The forearm of a robot rolls about its own length. This part joins the reducer that turns it to the forearm tube. Datum: the face of the reducer's output ring, with z toward the tube.

Requirements:
- Forearm tube at z = 9.5: 57 mm pilot bore, 5 mm deep; eight M4 screws, drawn to 4 kN, on an 82 mm circle from 22.5° every 45°, reaching 8 mm in; 3 mm dowel at 0°.
- Output ring: 60 mm across, to be centred; sixteen M3 threads on a 54 mm circle from 0°. An O-ring in its face, in a groove from 46 to 48.7 mm across, seals the grease against this part.
- Fixed screw heads around the ring, on a 74 mm circle, reach z = −3.5. The fixed housing, 98 mm across, ends there too.
- Cable tube: 16 mm collar from z = 6.5 to 7.5, then an 11.84 mm press seat to z = 13.5. Shaft seal 22 x 3 mm from z = 1; 16 mm shaft to z = 5.5.
- An 8 mm gauge pin at 0° marks zero.
- Peak torque 54 N m.
- 400 a year, painted to match the arm.

Torque is no problem here: the eight M4 hold 8 x 4,000 x 0.15 x 0.041 = 197 N m by friction, against 54. The joint to the output ring is the weaker one: its eight M3, class 12.9 and drawn to 3 kN, hold 8 x 3,000 x 0.15 x 0.027 = 97 N m, which is still enough. The layout of the holes matters more.

The part is a 96 mm disc of 6061-T6, turned from bar, drilled, tapped and painted. The M4 circle lies outside the output ring, so those threads go right through 11.5 mm of metal. The disc's back stays 1.5 mm clear of the fixed screw heads.

A 56.94 mm boss, 4 mm high, centres the forearm tube and gives the cable tube its 6 mm press seat. The M3 screws into the output ring stand so close to the boss's edge that their counterbores, 7.5 mm deep, cut into it. I therefore use every other thread, eight of sixteen, which leaves most of the centring edge whole.

A 2 mm deep pilot centres the output ring, and a groove 0.6 mm deep in the rim takes the gauge pin.

CAD program (OpenSCAD, mm):

```openscad
// Roll output flange. Here z runs away from the forearm tube: the output ring's face, the brief's z = 0, lies at z = -26.5, and the tube's face at z = -36.

$fn = 96;
eps = 0.01;

LINK_PLAY = 0.06;  // off a pilot between two links: it takes up the scatter of the dowel's distance
EDGE = 0.5;  // lead-in chamfer, and the break on edges that a hand meets
JOINT_GAP = 1;  // between a housing and its output flange
// at a joint's zero, a gauge pin lies in the grooves of housing and flange
ZERO_PIN = 8;
ZERO_DEPTH = 0.6;
ZERO_LENGTH = 7;

// A bolted face between two links: pilot, bolt circle and one dowel at 0 degrees.
pilot = 57;
pcd = 82;
m = 4;
pin = 3;
angles = [for (k = [0:7]) 22.5 + 45 * k];

TUBE_COLLAR = 1;
NOSE_STAND = 1.5;  // the rotor shaft ends this far beyond its nose seal
SPLINE_PILOT = 2;

// What sits along the rotor shaft
nose = 16;
nose_seal = [22, 3];  // outside, width
tube_end = [11.8, 6];  // diameter of both ends, length of the seat in the flange

// The joint drive
length = 26.5;
spline_d = 60;
out_pcd = 54;
out_t = 9.5;  // output flange
spline_m = 3;
spline_clear = 3.4;
spline_counterbore = 6;

seal_z = -length - 1 - nose_seal[1];
nose_z = seal_z - NOSE_STAND;
face = -length - out_t;
collar_z = nose_z - 1 - TUBE_COLLAR;
boss_z = collar_z - tube_end[1];
head = face + spline_m + 0.5;

// The housing
front = -104;  // output end of the barrel
out_d = 96;  // of the output flange
seat = -81;  // of the reducer
rim = front - seat - JOINT_GAP;  // of the output flange, from the seat

dowel_depth = 4.3;
dowel_run_on = 0.6;


module polar(pcd, angles) {
    for (a = angles)
        rotate(a) translate([pcd / 2, 0, 0]) children();
}

// A hole from z0 up to z1
module hole(d, z0, z1) {
    translate([0, 0, z0]) cylinder(d = d, h = z1 - z0);
}

module half_section() {
    boss_r = (pilot - LINK_PLAY) / 2;
    out_r = out_d / 2;
    skirt_r = out_r - 2;
    pilot_z = SPLINE_PILOT - length;
    polygon([
        // outside, from the boss to the rim
        [boss_r - EDGE, boss_z],
        [boss_r, boss_z + EDGE],
        [boss_r, face],
        [out_r - EDGE, face],
        [out_r, face + EDGE],
        [out_r, rim - EDGE],
        [out_r - EDGE, rim],
        // skirt
        [skirt_r + EDGE, rim],
        [skirt_r, pilot_z],
        // pilot of the circular spline
        [spline_d / 2 + EDGE, pilot_z],
        [spline_d / 2, pilot_z - EDGE],
        [spline_d / 2, -length],
        // seal seat
        [nose_seal[0] / 2 + EDGE, -length],
        [nose_seal[0] / 2, -length - EDGE],
        [nose_seal[0] / 2, seal_z],
        // room for the tube's collar and the shaft's end
        [nose / 2 + 1 + EDGE, seal_z],
        [nose / 2 + 1, seal_z - EDGE],
        [nose / 2 + 1, collar_z],
        // tube seat
        [tube_end[0] / 2 + EDGE, collar_z],
        [tube_end[0] / 2, collar_z - EDGE],
        [tube_end[0] / 2, boss_z + EDGE],
        [tube_end[0] / 2 + EDGE, boss_z]
    ]);
}

module spline_holes() {
    polar(out_pcd, angles) {
        hole(spline_counterbore, boss_z - eps, head);
        hole(spline_clear, head - eps, -length + eps);
    }
}

// Blind on both sides of a joint, so that the dowel is shut in.
module dowel_hole() {
    polar(pcd, [0]) {
        hole(pin, face - eps, face + dowel_depth);
        hole(pin - 0.1, face - eps, face + dowel_depth + dowel_run_on);
    }
}

module output_flange() {
    difference() {
        rotate_extrude($fn = 192) half_section();

        // zero groove
        polar(out_d + ZERO_PIN - 2 * ZERO_DEPTH, [0])
            hole(ZERO_PIN, rim - ZERO_LENGTH, rim + eps);

        spline_holes();
        polar(pcd, angles)
            hole(m, face - eps, SPLINE_PILOT - length + eps);
        dowel_hole();
    }
}

output_flange();
```
